The tiller of an orchard machine swings on a cross beam, and this tube is the beam's longer part. Measure from the outer face of its left end flange.

That flange has a socket for the tube, 80.4 mm in bore, with its floor 22 mm in from the face. A drum cheek at the other end has the same bore; its face lies 561 mm from the datum, with the socket floor again 22 mm in. A journal ring, also 80.4 mm in bore, is centred at 94 mm and turns in the frame's saddle. All three are S355 and are welded on.

An arm, 10 mm thick, bolts against the flange's outer face. With the tiller jammed under a root and the lift at full pressure, the arm loads the beam with 15.7 kN. No shaft runs inside. The beam is splashed with mud and hosed. We need 300 a year.

The sockets settle the outside: 80 mm tube, 517 mm long, so that it reaches from floor to floor and sets the beam's length in the welding jig. Wall and steel are left to choose.

The arm's middle lies 99 mm outside the saddle, so 15.7 kN bends the tube with 1.55 kN m. The moment carries on past the saddle, which makes a locally thickened end pointless. With a 6 mm wall the stress is 65 MPa. That is generous, but a root strike comes as a shock that I can't put a figure on.

S355 matches the flange, cheek and journal, so one welding procedure covers every joint. The piece is sawn square from cold-drawn precision tube, which keeps within 0.35 mm of its 80 mm; hot-finished tube may be 0.8 mm over and wouldn't enter the bores. It has no holes, and the 0.4 mm of play in the bores lets the rings slide on before welding.

The model, in OpenSCAD:

```openscad
// Upper tube left. z = 0 is its end in the drum cheek, 539 mm from the flange's outer face; z runs toward the flange.

$fn = 96;

TILLER_HALF = 445;
TUBE_D = 80;
TUBE_WALL = 6;
FLANGE_SOCKET = 22;
DRUM_X = [116, 200];

eps = 0.01;

face_to_face = TILLER_HALF + DRUM_X[0];

module tube(diameter, bore, length) {
    difference() {
        cylinder(d = diameter, h = length);
        translate([0, 0, -eps])
            cylinder(d = bore, h = length + 2 * eps);
    }
}

tube(TUBE_D, TUBE_D - 2 * TUBE_WALL, face_to_face - 2 * FLANGE_SOCKET);
```
